- Covers a small servo's gears, guides its output shaft and mounts it on a helicopter frame.
- Datum: centre of the seam with the section below (13.5 x 6.2 mm), Z up, X toward the output. The frame's face is at Z 0.
- Frame: opening 15 x 7, 1.2 mm screws at X ±8.6, 23 mm free along X.
- Output gear: axis (3.8, 0), wheel Ø4.7 up to Z 4.3, Ø3.1 journal up to Z 5.9. A lug on the wheel, 36° wide, radius 2.3, 0.7 high, points along +X at neutral. It must stop 105° each way against 10.6 mN·m.
- Ø0.5 pin at (-2.11, -0.70), top at Z 2.85, held only 0.8 mm deep below; its gear ends at Z -0.35.
- Ø0.6 pin at (0.80, 0.04), top at Z 5.15; its gear has a Ø4.7 wheel up to Z 1.25 and ends at Z 4.40.
- Ø0.8 screws: one down through (6, 2.3), one up at (-6, -2.3), ending at Z 4.1.
- Ø0.64 locating holes below at the other corners.
- 300,000 a year.

The part is a PA6 moulding parted at the ears' underside, so the mounting face and the seam are one plane. Walls are 0.5 mm and the ears 0.8 mm, with Ø1.4 holes for the frame's screws.

The output runs in a Ø3.14 bore, 0.04 mm over its journal. The Ø0.5 pin has little hold below, so a post hangs from the ceiling and takes 3.1 mm of it. A rib ties the post to the side wall, and its foot also keeps that pin's gear down.

A thick pad under the ceiling holds the socket for the Ø0.6 pin, and its ends stop the lug. The stop force is 10.6 / 1.98 = 5.4 N on about 0.65 x 0.56 mm, or 15 MPa.

One corner passes a screw. The opposite one has a pilot hole in which the other screw cuts its thread, 2 mm deep with its point. Hexagonal pegs at the remaining corners locate the cover and grip with their corners.

CAD program (FreeCAD, mm):

```python
"""Top case. Z 0 is the servo's base here; the seam, which is Z 0 in the brief, lies at Z 9.9."""

import math
import FreeCAD as App
import Part
from FreeCAD import Vector

LENGTH, WIDTH = 13.5, 6.2
UPPER_SEAM = 9.9
TOP = 15.6
WALL = 0.5
DRAFT = 0.5
CORNER_R = 0.3
SEAM_BREAK = 0.06
POST_X, POST_Y, POST_R = 6.0, 2.3, 0.8  # corner posts
POSTS = [(sx * POST_X, sy * POST_Y) for sx in (1, -1) for sy in (1, -1)]
TOP_SCREW, BASE_SCREW = (POST_X, POST_Y), (-POST_X, -POST_Y)  # each ties all three sections
PEGS = [(-POST_X, POST_Y), (POST_X, -POST_Y)]  # at the other two corners
PILOT_D, PEG_L, SCREW_HOLE_D, SCREW_GRIP = 0.64, 1.4, 0.85, 2.0
LEAD_IN = 0.1
CLEAR = 0.15
SOCKET_PLAY = 0.01
END_PLAY = 0.04
CRUSH = 0.04
EAR_T, EAR_SPAN, EAR_SIDE, EAR_PITCH, EAR_HOLE_D, EAR_ROOT_R = 0.8, 20.5, 8.95, 17.2, 1.4, 0.2
EJECTOR_AT, EJECTOR_D, EJECTOR_DEPTH = (7.6, 1.9), 1.2, 0.03
CROWN_W, SHOULDER, SHOULDER_KNEE, SHOULDER_END, KNEE_R = 5.8, 15.35, 0.2, 14.2, 10
NOSE_X, NOSE_Z, NOSE_R = -5.75, 14.0, 3.5
STEP_X, STEP_TOP, STEP_R, GROOVE_W, GROOVE_Z = 0.7, 15.8, 0.6, 0.3, 15.5
BOSS_D, BOSS_H = 1.5, 0.25
RECESS_AT, RECESS_D, RECESS_DEPTH, PIP_D, PIP_H = (-0.5, 1.0), 1.5, 0.3, 0.6, 0.1  # a round recess with a pip in it
SEAT_R = 0.69  # seat of the top screw
CEILING, VAULT, VAULT_X, VAULT_W, OUTPUT_ROOM_R = 15.0, 13.6, (-5.55, 6.1), 4.8, 2.5
PIN_POST_D, SOCKET_D, SOCKET_LEAD_IN, STOP_R, RIB_T = 1.05, 1.7, 0.15, 3.4, 0.5
TRAVEL = 105
STAGES = [(0.12, 10, 26, 0.85, 0.65), (0.15, 9, 31, 0.8, 0.5), (0.15, 10, 30, 0.75, 0.65), (0.2, 8, 22, 0.75, 1.3), (0.2, 8, 22, 0.7, 2.75)]
LOWEST_WHEEL, LAYER_GAP, COLLAR_H = 8.1, 0.3, 0.1  # the gap is wider than any two gears' end play
CENTRES = [m * (pinion + wheel) / 2 for m, pinion, wheel, _, _ in STAGES]
LAYERS = [LOWEST_WHEEL + sum(stage[4] + LAYER_GAP for stage in STAGES[1:k]) for k in (2, 1, 2, 3, 4)]
FIRST_GEAR_TOP, GEAR_TOP = LAYERS[0] + STAGES[0][4], LAYERS[4] + STAGES[4][4]
PAD = GEAR_TOP + COLLAR_H + END_PLAY  # underside of the stop pad and the middle pin's socket
POST_FOOT = FIRST_GEAR_TOP + 2 * END_PLAY  # underside of the first pin's socket
PIN_DS = (0.5, 0.6)
PIN_LS = (5.5, 9.2)
PIN_FLOORS = (7.25, 5.85)
MOTOR_AT, OUTPUT_AT, FIRST_PIN_Y = (-4.15, 0), (3.8, 0), -0.7
SPLINE_D = 3.1
JOURNAL_PLAY = 0.04
LUG_ANGLE = 36
SCREW_L = 14.0


def polar(radius, degrees, centre=(0, 0)):
    return centre[0] + radius * math.cos(math.radians(degrees)), centre[1] + radius * math.sin(math.radians(degrees))


def bearing(a, b):
    return math.degrees(math.atan2(b[1] - a[1], b[0] - a[0]))


def onward(centre, distance, y):
    """The axis at that centre distance toward the output, on the line Y = y."""
    return centre[0] + math.sqrt(distance ** 2 - (y - centre[1]) ** 2), y


def between(a, to_a, b, to_b):
    """The axis that has both centre distances, on the +Y side."""
    span = math.dist(a, b)
    return polar(to_a, bearing(a, b) + math.degrees(math.acos((to_a ** 2 + span ** 2 - to_b ** 2) / (2 * to_a * span))), a)


FIRST_PIN = onward(MOTOR_AT, CENTRES[0], FIRST_PIN_Y)  # under the round boss
MIDDLE_PIN = between(FIRST_PIN, CENTRES[1], OUTPUT_AT, CENTRES[2])
PINS = [FIRST_PIN, MIDDLE_PIN]


def lean(height):
    """How far a drafted wall draws in over that height."""
    return abs(height) * math.tan(math.radians(DRAFT))


def cylinder(radius, height, centre, z):
    return Part.makeCylinder(radius, height, Vector(*centre, z))


def cone(bottom, top, height, centre, z):
    return Part.makeCone(bottom, top, height, Vector(*centre, z))


def drafted_block(x0, x1, y0, y1, z, height):
    """A block that has its full size at z and draws in toward its other end."""
    ends = []
    for level, d in ((z, 0), (z + height, lean(height))):
        corners = [(x0 + d, y0 + d), (x1 - d, y0 + d), (x1 - d, y1 - d), (x0 + d, y1 - d), (x0 + d, y0 + d)]
        ends.append(Part.makePolygon([Vector(x, y, level) for x, y in corners]))
    return Part.makeLoft(ends, True, True)


def rounded_rectangle(length, width, radius, z):
    x, y = length / 2 - radius, width / 2 - radius
    arcs = []
    for centre, start in (((x, y), 0), ((-x, y), 90), ((-x, -y), 180), ((x, -y), 270)):
        arcs.append([Vector(*polar(radius, start + a, centre), z) for a in (0, 45, 90)])
    edges = []
    for k, arc in enumerate(arcs):
        edges.append(Part.Arc(*arc).toShape())
        edges.append(Part.LineSegment(arc[2], arcs[(k + 1) % 4][0]).toShape())
    return Part.Wire(edges)


def ear_outline(inset, z):
    y, bulge = WIDTH / 2, EAR_SPAN / 2 - EAR_SIDE
    radius = (y ** 2 + bulge ** 2) / (2 * bulge)
    centre = EAR_SPAN / 2 - radius
    y, radius = y - inset, radius - inset
    x, tip = centre + math.sqrt(radius ** 2 - y ** 2), centre + radius
    a, b, c, d = Vector(x, -y, z), Vector(x, y, z), Vector(-x, y, z), Vector(-x, -y, z)
    return Part.Wire([
        Part.Arc(a, Vector(tip, 0, z), b).toShape(),
        Part.LineSegment(b, c).toShape(),
        Part.Arc(c, Vector(-tip, 0, z), d).toShape(),
        Part.LineSegment(d, a).toShape(),
    ])


def side_line(*points):
    """Straight edges through (x, z) points."""
    return Part.makePolygon([Vector(x, 0, z) for x, z in points]).Edges


def side_arc(start, end, radius):
    """The short arc between two (x, z) points that bulges to the left of the way from start to end."""
    dx, dz = end[0] - start[0], end[1] - start[1]
    chord = math.hypot(dx, dz)
    sagitta = radius - math.sqrt(radius ** 2 - chord ** 2 / 4)
    middle = Vector((start[0] + end[0]) / 2 - dz / chord * sagitta, 0, (start[1] + end[1]) / 2 + dx / chord * sagitta)
    return Part.Arc(Vector(start[0], 0, start[1]), middle, Vector(end[0], 0, end[1])).toShape()


def side_prism(edges, y0, y1):
    """A side outline carried across from y0 to y1."""
    face = Part.Face(Part.Wire(edges))
    face.translate(Vector(0, y0, 0))
    return face.extrude(Vector(0, y1 - y0, 0))


def sector(radius, middle, angle, centre, z):
    hub = Vector(*centre, z)
    rim = [Vector(*polar(radius, middle + f * angle / 2, centre), z) for f in (-1, 0, 1)]
    return Part.Face(Part.Wire([Part.LineSegment(hub, rim[0]).toShape(), Part.Arc(*rim).toShape(), Part.LineSegment(rim[2], hub).toShape()]))


def room(z, height, x0=WALL - LENGTH / 2, x1=LENGTH / 2 - WALL, width=WIDTH - 2 * WALL, post=POST_R):
    """The inside of a case section, between its walls and corner posts."""
    block = drafted_block(x0, x1, -width / 2, width / 2, z, height)
    return block.cut([cone(post, post + lean(height), height, at, z) for at in POSTS])


def peg(centre):
    """Hexagonal: the corners locate and grip in the round hole, the flats stay just clear of it."""
    tip = UPPER_SEAM - PEG_L
    corners = [Vector(*polar(PILOT_D / 2 + CRUSH, 60 * k, centre), tip) for k in range(6)]
    hexagon = Part.Face(Part.makePolygon(corners + corners[:1])).extrude(Vector(0, 0, PEG_L))
    return hexagon.makeChamfer(LEAD_IN, [e for e in hexagon.Edges if e.CenterOfMass.z < tip + 1e-4])


def pilot_hole(centre, z, reach):
    """The hole for a case screw that reaches so far in: clear at first, then its pilot, which ends in a point."""
    clear, pilot, start, end = SCREW_HOLE_D / 2, PILOT_D / 2, reach - SCREW_GRIP - LEAD_IN, reach + 2 * LEAD_IN
    section = [(0, 0), (clear, 0), (clear, start), (pilot, start + LEAD_IN), (pilot, end), (0, end + pilot), (0, 0)]
    face = Part.Face(Part.makePolygon([Vector(centre[0] + r, centre[1], z + h) for r, h in section]))
    return face.revolve(Vector(*centre, z), Vector(0, 0, 1), 360)


half = LENGTH / 2
body_h = STEP_TOP - UPPER_SEAM
inset = lean(body_h)
case = Part.makeLoft([
    rounded_rectangle(LENGTH, WIDTH, CORNER_R, UPPER_SEAM),
    rounded_rectangle(LENGTH - 2 * inset, WIDTH - 2 * inset, CORNER_R - inset, STEP_TOP),
], True, True)

# Side outline: the rounded nose over the motor, the groove, and the step at the shaft
end = half - inset
nose = [side_arc((-half, NOSE_Z), (NOSE_X, TOP), NOSE_R)]
nose += side_line((NOSE_X, TOP), (STEP_X - GROOVE_W, TOP), (STEP_X - GROOVE_W / 2, GROOVE_Z), (STEP_X, GROOVE_Z), (STEP_X, STEP_TOP + 1), (-half, STEP_TOP + 1), (-half, NOSE_Z))
step = [side_arc((end - STEP_R, STEP_TOP), (half, STEP_TOP - STEP_R), STEP_R + WALL / 2)]
step += side_line((half, STEP_TOP - STEP_R), (half, STEP_TOP + 1), (end - STEP_R, STEP_TOP + 1), (end - STEP_R, STEP_TOP))
case = case.cut(side_prism(nose, -WIDTH, WIDTH)).cut(side_prism(step, -WIDTH, WIDTH))

# The shoulder along each side falls away toward the output end
fall = math.atan2(SHOULDER - SHOULDER_END, half - SHOULDER_KNEE)
tangent = KNEE_R * math.tan(fall / 2)
knee_start = (SHOULDER_KNEE - tangent, SHOULDER)
knee_end = (SHOULDER_KNEE + tangent * math.cos(fall), SHOULDER - tangent * math.sin(fall))
shoulder = [side_arc(knee_start, knee_end, KNEE_R)]
shoulder += side_line(knee_end, (half, SHOULDER_END), (half, STEP_TOP + 1), (-half, STEP_TOP + 1), (-half, SHOULDER), knee_start)
for side in (1, -1):
    case = case.cut(side_prism(shoulder, side * CROWN_W / 2, side * (CROWN_W / 2 + WALL)))

seat = cylinder(SEAT_R, STEP_TOP - VAULT, TOP_SCREW, VAULT)
boss = cylinder(BOSS_D / 2, BOSS_H, FIRST_PIN, TOP)
boss = boss.makeChamfer(SEAM_BREAK, [e for e in boss.Edges if e.CenterOfMass.z > TOP + BOSS_H - 1e-4])
case = case.fuse(seat).fuse(boss).removeSplitter()

# Ears
ears = Part.makeLoft([ear_outline(0, UPPER_SEAM), ear_outline(lean(EAR_T), UPPER_SEAM + EAR_T)], True, True)
root_x, root_z = half + EAR_ROOT_R, UPPER_SEAM + EAR_T
roots = side_line((-root_x, root_z), (root_x, root_z))
roots.append(side_arc((root_x, root_z), (half, root_z + EAR_ROOT_R), EAR_ROOT_R))
roots += side_line((half, root_z + EAR_ROOT_R), (-half, root_z + EAR_ROOT_R))
roots.append(side_arc((-half, root_z + EAR_ROOT_R), (-root_x, root_z), EAR_ROOT_R))
root_y = WIDTH / 2 - 1.5 * CORNER_R
case = case.fuse(ears).fuse(side_prism(roots, -root_y, root_y)).removeSplitter()
for side in (1, -1):
    case = case.cut(cylinder(EAR_HOLE_D / 2, EAR_T, (side * EAR_PITCH / 2, 0), UPPER_SEAM))
    for sy in (1, -1):
        case = case.cut(cylinder(EJECTOR_D / 2, EJECTOR_DEPTH, (side * EJECTOR_AT[0], sy * EJECTOR_AT[1]), UPPER_SEAM))

# Gear room, narrower under the crown
case = case.cut(room(UPPER_SEAM, VAULT - UPPER_SEAM))
case = case.cut(room(VAULT, CEILING - VAULT, *VAULT_X, VAULT_W, POST_R + LEAD_IN))
room_h = CEILING - UPPER_SEAM
case = case.cut(cone(OUTPUT_ROOM_R, OUTPUT_ROOM_R - lean(room_h), room_h, OUTPUT_AT, UPPER_SEAM))

# The pad that stops the output gear's lug holds the middle pin's socket, and backs the recess
pad_h = CEILING - PAD
pad_w = VAULT_W + WALL
pad = sector(STOP_R, 180, 360 - 2 * TRAVEL - LUG_ANGLE, OUTPUT_AT, PAD).extrude(Vector(0, 0, pad_h))
pad = pad.common(Part.makeBox(LENGTH, pad_w, pad_h, Vector(-half, -pad_w / 2, PAD)))
pad = pad.fuse(cylinder(SOCKET_D / 2, pad_h, MIDDLE_PIN, PAD))
pad = pad.fuse(cylinder(RECESS_D / 2 + WALL / 2, pad_h, RECESS_AT, PAD)).removeSplitter()
case = case.fuse(pad).removeSplitter()

# A post under the round boss, ribbed to the wall, takes the first pin and keeps its gear down
post_h = CEILING - POST_FOOT
post = cone(PIN_POST_D / 2, PIN_POST_D / 2 + lean(post_h), post_h, FIRST_PIN, POST_FOOT)
rib = drafted_block(FIRST_PIN[0] - RIB_T / 2, FIRST_PIN[0] + RIB_T / 2, LEAD_IN - CROWN_W / 2, FIRST_PIN[1], CEILING, -(CEILING - UPPER_SEAM - CLEAR))
case = case.fuse(post).fuse(rib).removeSplitter()

# The output's bearing
case = case.cut(cylinder((SPLINE_D + JOURNAL_PLAY) / 2, STEP_TOP - PAD, OUTPUT_AT, PAD))
case = case.cut(cylinder(SPLINE_D / 2 + LEAD_IN, CEILING - PAD, OUTPUT_AT, PAD))
case = case.cut(cone(SPLINE_D / 2 + LEAD_IN, SPLINE_D / 2, LEAD_IN, OUTPUT_AT, CEILING))

# Each pin is shut in at both ends
for pin, d, length, floor, mouth in zip(PINS, PIN_DS, PIN_LS, PIN_FLOORS, (POST_FOOT, PAD)):
    case = case.cut(cylinder((d + SOCKET_PLAY) / 2, floor + length + CLEAR - mouth, pin, mouth))
    case = case.cut(cone(d / 2 + SOCKET_LEAD_IN, d / 2, SOCKET_LEAD_IN, pin, mouth))

case = case.cut(cylinder(RECESS_D / 2, RECESS_DEPTH, RECESS_AT, TOP - RECESS_DEPTH))
case = case.fuse(cone(PIP_D / 2 + PIP_H, PIP_D / 2, PIP_H, RECESS_AT, TOP - RECESS_DEPTH))

# The top screw passes through; the base screw cuts its thread in the opposite corner
case = case.cut(cylinder(SCREW_HOLE_D / 2, STEP_TOP - UPPER_SEAM, TOP_SCREW, UPPER_SEAM))
case = case.cut(pilot_hole(BASE_SCREW, UPPER_SEAM, SCREW_L - UPPER_SEAM))
for at in PEGS:
    case = case.fuse(peg(at))

result = case.removeSplitter()
Part.show(result)
```
